Six of these blades stand between the front shroud and back plate of a fan wheel without a scroll. Heights are from the fan's mounting face, rising toward the inlet.

- Duty: 1,000 m³/h at 150 Pa static and about 1,300 rpm, clockwise seen from the inlet. Power must not run away as flow rises.
- Shroud, 1.2 mm sheet: inner face flat at 151 mm outside 138.5 mm radius, rising inward through a 33° slope to a 220 mm neck.
- Back plate, 1.5 mm sheet: flat at 42 mm from 94 to 150.5 mm radius, raised to 51 mm inside 77 mm radius.
- Both sheets may be slotted. Joining must need no skilled hand work.
- Keep clear of the rotor's 121 mm flange and of the fixed inlet ring, which ends at 180 mm.
- At 1,400 rpm the blade must bear its own outward pull, up to 150 N.
- Condensation; wiped with dilute isopropanol.
- We need 120,000 a year.

Air duty sets the curve, and the blade's own rotation sets the strength. The blade leans backward and meets the rim at about 23°, which limits power at high flow. Its tip, at 150.5 mm radius, moves at 20.5 m/s. With an estimated swirl of 10.5 m/s that gives 1.2 × 20.5 × 10.5 = 258 Pa; at 70% static, about 180 Pa.

- **Part of a cone.** It is blanked flat and rolled without stretching; the press then adds the ribs.
- **1.2 mm 5052-H32.** The blade weighs 0.063 kg and pulls 0.063 × 0.106 × 147² = 144 N. It can be wiped bare.
- **Seven tabs, 10 mm wide.** Three pass through the shroud and four through the back plate. A press fixture folds them, with no welding or rivets.
- **Nose.** It reaches in to 75.5 mm radius, well inside the last shroud tab at 121 mm. A back-plate tab at 79 mm holds its foot, and two 1.2 mm deep ribs stiffen it.

The nose twists that last shroud tab. I estimate 130 to 150 MPa there against the 160 MPa yield of ASTM B209, to be tested by overspeed.

The model, in CadQuery:

```python
"""Blade. With its tabs pressed over, or still straight as it leaves the die."""

from math import acos, atan2, copysign, cos, degrees, hypot, radians, sin, sqrt, tan
import cadquery as cq

WHEEL_D, DEPTH, SHEET = 315, 185, 1.2
SHROUD_Z, INLET_D, NECK_BEND = 151, 220, 22  # on the shroud's inner face
SLOPE_FOOT_R, SLOPE = 132, 33  # the neck's curve runs straight under the inner slots, for their punches
FLAT_R = SLOPE_FOOT_R + NECK_BEND * tan(radians(SLOPE / 2))  # the shroud is flat outside this radius
RIM_H, RIM_BEND = 6, 3
PLATE_D, PLATE_Z, PLATE_T = 310, 42, 1.5
DISH_Z, DISH_TOP_R, DISH_FOOT_R, DISH_BEND = 51, 80, 92, 6
CONE_OFFSET, CONE_BEARING, CONE_R, CONE_LEAN = 59, 117, 140.5, 9  # CONE_R: the hollow face at SHROUD_Z
LEADING_EDGE = [(75.5, DISH_Z), (81, 112), (84.5, 131), (89.5, 143), (96.5, 155), (104, 163)]
PEAK_R, TIP_R = 112, 150.5  # where the leading edge meets the shroud; the trailing edge
RIBS = [[(93.5, 133), (114, 113), (143.5, 111)], [(85, 96), (110, 82), (143.5, 82)]]
RIB_R, RIB_H = 4, 1.2
FRONT_TABS = (146, 133, 121)
BACK_TABS = (143, 123, 103, 79)  # the innermost holds the blade's nose to the top of the dish
TAB_W = 10
TAB_FOLD = 3
TAB_CORNER = 0.8
BACK_SLOT_W = 2.8
SPIGOT_D = 96


def polar(radius, angle, z=0):
    return cq.Vector(radius * cos(radians(angle)), radius * sin(radians(angle)), z)


CONE_AXIS = polar(CONE_OFFSET, CONE_BEARING)


def turned(*corners):
    """A solid of revolution about Z from corners (r, z) or (r, z, fillet radius)."""
    section = cq.Sketch().polygon([corner[:2] for corner in (*corners, corners[0])])
    for r, z, radius in (corner for corner in corners if len(corner) == 3):
        section = section.reset().vertices(cq.selectors.NearestToPointSelector((r, z, 0))).fillet(radius)
    return cq.Workplane("XZ").placeSketch(section.reset()).revolve(360, (0, 0, 0), (0, 1, 0))


def cone_radius(z):
    return CONE_R + (z - SHROUD_Z) * tan(radians(CONE_LEAN))


def on_blade(r, z, out=0):
    """The point at radius r and height z that lies `out` behind the blade's hollow face."""
    radius = cone_radius(z) + out
    spread = acos((r**2 - CONE_OFFSET**2 - radius**2) / (2 * CONE_OFFSET * radius))
    return CONE_AXIS + polar(radius, CONE_BEARING - degrees(spread), z)


def shroud_line(out):
    """From the inlet to the rim, `out` off the face that the blades meet."""
    neck, foot = INLET_D / 2 + out, SLOPE_FOOT_R + out * tan(radians(SLOPE / 2))
    rim, z = WHEEL_D / 2 - out, SHROUD_Z + out
    return [(neck, DEPTH), (neck, z + (foot - neck) * tan(radians(SLOPE)), NECK_BEND - out), (foot, z, NECK_BEND - out),
            (rim, z, RIM_BEND + SHEET - out), (rim, SHROUD_Z + RIM_H)]


def height(line, r):
    """The height at radius r of a line of corners, with its bends."""
    for (r0, z0, *_), (r1, z1, bend), (r2, z2, *_) in zip(line, line[1:], line[2:]):
        before, after = atan2(z1 - z0, r1 - r0), atan2(z2 - z1, r2 - r1)
        turn = after - before
        reach = bend * tan(abs(turn) / 2)
        start, end = r1 - reach * cos(before), r1 + reach * cos(after)
        if r < start:
            return z1 + (r - r1) * tan(before)
        if r <= end:
            side = copysign(bend, turn)
            centre_r = start - side * sin(before)
            centre_z = z1 - reach * sin(before) + side * cos(before)
            return centre_z - copysign(sqrt(bend**2 - (r - centre_r) ** 2), turn)
    raise ValueError("radius beyond the line")


def on_shroud(r, out=0):
    return on_blade(r, height(shroud_line(0), r), out)


def on_plate(r):
    return on_blade(r, height(plate_line(0), r), SHEET)


def tab_root(edge, r):
    """Both ends of a tab's root, on the face of the blade from which its slot is laid out."""
    along = edge(r + 1) - edge(r - 1)
    return [edge(r) + along * (side * TAB_W / 2 / hypot(along.x, along.y)) for side in (-1, 1)]


def tab_place(edge, r):
    """The middle of that root, with Y along it in plan."""
    start, end = tab_root(edge, r)
    return cq.Plane(origin=edge(r), xDir=(end.y - start.y, start.x - end.x, 0), normal=(0, 0, 1))


def plate_line(out):
    """From the bore to the rim, `out` off the face that the blades meet."""
    shift = out * tan(atan2(DISH_Z - PLATE_Z, DISH_FOOT_R - DISH_TOP_R) / 2)
    rim = PLATE_D / 2 - out
    return [(SPIGOT_D / 2, DISH_Z - out), (DISH_TOP_R - shift, DISH_Z - out, DISH_BEND + PLATE_T - out),
            (DISH_FOOT_R - shift, PLATE_Z - out, DISH_BEND + out),
            (rim, PLATE_Z - out, RIM_BEND + PLATE_T - out), (rim, PLATE_Z - RIM_H)]


def blade_form(out):
    """The cone within the blade's hollow face (out = 0) or its back (out = SHEET), with the two ribs sunk in."""
    wall = out / cos(radians(CONE_LEAN))
    cone = cq.Solid.makeCone(cone_radius(0) + wall, cone_radius(200) + wall, 200)
    form = cq.Workplane(obj=cone).rotate((0, 0, 0), (0, 0, 1), 180).translate(CONE_AXIS)
    radius, sunk = RIB_R + SHEET - out, RIB_R + SHEET - RIB_H
    for rib in RIBS:
        path = cq.Edge.makeThreePointArc(*[on_blade(r + sunk, z, sunk) for r, z in rib])
        ends = [
            cq.Plane(
                origin=path.positionAt(end),
                xDir=path.positionAt(end) - path.arcCenter(),
                normal=path.tangentAt(end),
            )
            for end in (0, 1)
        ]
        form = form.cut(
            cq.Workplane(ends[0])
            .circle(radius)
            .sweep(path)
            .union(cq.Workplane(ends[0]).sphere(radius, angle1=-90, angle2=0))
            .union(cq.Workplane(ends[1]).sphere(radius, angle1=0, angle2=90))
        )
    return form


hollow, back = blade_form(0), blade_form(SHEET)


def closed_tabs(edge, radii, side, line, thickness):
    """The ends of one edge's tabs, lying on the outside of the sheet that `line` describes."""
    tabs = cq.Workplane()
    for r in radii:
        tabs = tabs.union(
            cq.Workplane(tab_place(edge, r))
            .center(side * (BACK_SLOT_W - TAB_FOLD) / 2, 0)
            .box(BACK_SLOT_W + TAB_FOLD, TAB_W, 2 * TAB_W)
            .edges("|Z")
            .fillet(TAB_CORNER)
        )
    tabs = tabs.intersect(turned(*line(thickness), *line(thickness + SHEET)[::-1]))
    return tabs.intersect(back) if side > 0 else tabs.cut(hollow)


closed = True

nose = [on_blade(r, z) for r, z in LEADING_EDGE] + [on_shroud(PEAK_R, SHEET)]
neck = [on_shroud(PEAK_R + (FLAT_R - PEAK_R) * i / 12, SHEET) for i in range(13)]
foot = [on_shroud(TIP_R + SHEET), on_plate(TIP_R), on_blade(DISH_FOOT_R + 2, PLATE_Z), on_blade(DISH_TOP_R, DISH_Z)]
nose, neck, foot = ([cq.Vector(p.y, p.z) for p in points] for points in (nose, neck, foot))
proud = SHEET / 2 if closed else SHEET + TAB_FOLD
tabs = [(tab_root(on_shroud, r), (SHEET + proud) * hypot(1, on_shroud(r - 1).z - on_shroud(r).z)) for r in FRONT_TABS]
tabs += [(tab_root(on_plate, r)[::-1], -PLATE_T - proud) for r in BACK_TABS]

blade = (
    cq.Workplane("YZ")
    .spline(nose, tangents=[nose[1] - nose[0], nose[-1] - nose[-2]])
    .spline(neck)
    .polyline(foot, includeCurrent=True)
    .close()
    .extrude(WHEEL_D / 2)
)
for (a, b), h in tabs:
    tab = (
        cq.Workplane("YZ")
        .polyline([(a.y, a.z - h), (b.y, b.z - h), (b.y, b.z + h), (a.y, a.z + h)])
        .close()
        .extrude(WHEEL_D / 2)
    )
    if not closed:
        tab = tab.edges("|X").fillet(TAB_CORNER)
    blade = blade.union(tab)
blade = blade.intersect(back).cut(hollow)
if closed:
    blade = blade.union(closed_tabs(on_shroud, FRONT_TABS, 1, shroud_line, SHEET))
    blade = blade.union(closed_tabs(on_plate, BACK_TABS, -1, plate_line, PLATE_T))

result = blade
```
